- The moving part of an airbrush's air valve: pushed down it opens, released it shuts.
- Datum: the pin's top end with the valve shut; distances run downward.
- A 1.95 mm piston rod pushes on the top end, 1.2 mm at most, against its own stop.
- Guides: 1.5 mm bores from 1.4 to 2.4 mm and from 18.4 to 23.4 mm. The pin must not come out of the lower one's far end.
- Seat: a 2.4 mm throat ends at 10.6 mm and opens in a 118° cone to a 4.5 mm bore at 11.2 mm. Air comes from below.
- The pin carries a 1.5 x 1 mm O-ring that closes on the cone.
- Return spring: 2.8 mm outside, 2.2 mm inside, 5.8 mm long when shut. It stands on a face at 18.4 mm.
- Push: up to about 6 N. Dry air, 5 bar. 15,000 a year.

With only 6 N to carry, the pin's shape is set by guiding and sealing. It is turned in one piece from brass and left unplated, which keeps the sliding fits true.

Both ends are 1.4 mm in 1.5 mm guides. The pin is 22 mm long: 3.6 mm lies in the lower guide when shut, and fully open the tail still stops 0.2 mm inside its end.

The O-ring sits in a groove of 1.5 mm root, between a 2.1 mm lip and a 3.3 mm collar. The lip is small enough to enter the throat, and the ring stretches over it at assembly. The collar backs the ring against the seat and leaves 0.6 mm all round for air.

The spring bears on the collar's underside at 12.6 mm, which gives it its 5.8 mm. Small chamfers at both ends help the pin into its guides.

CAD program (CadQuery, mm):

```python
"""Valve pin."""

import cadquery as cq

PLAY = 0.05
VALVE_GUIDE_D = 1.5
VALVE_PIN_D = VALVE_GUIDE_D - 2 * PLAY
SEAT_GROOVE_D = 1.5  # at its root
SEAT_GROOVE_START = 10.4
SEAT_GROOVE_END = 11.5
VALVE_COLLAR_END = 12.6
VALVE_PIN = [(VALVE_PIN_D - 0.4, 0), (VALVE_PIN_D, 0.2), (VALVE_PIN_D, 9.7), (2.1, 10), (2.1, SEAT_GROOVE_START),
             (SEAT_GROOVE_D, SEAT_GROOVE_START), (SEAT_GROOVE_D, SEAT_GROOVE_END), (3.3, SEAT_GROOVE_END),
             (3.3, VALVE_COLLAR_END), (VALVE_PIN_D, VALVE_COLLAR_END), (VALVE_PIN_D, 21.8), (VALVE_PIN_D - 0.4, 22)]


def turned(outline):
    """Revolves an outline about Z."""
    corners = [(0, outline[0][1]), *outline, (0, outline[-1][1])]
    return (
        cq.Workplane("XZ")
        .polyline([(d / 2, z) for d, z in corners])
        .close()
        .revolve(360, (0, 0), (0, 1))
    )


result = turned(VALVE_PIN)
```
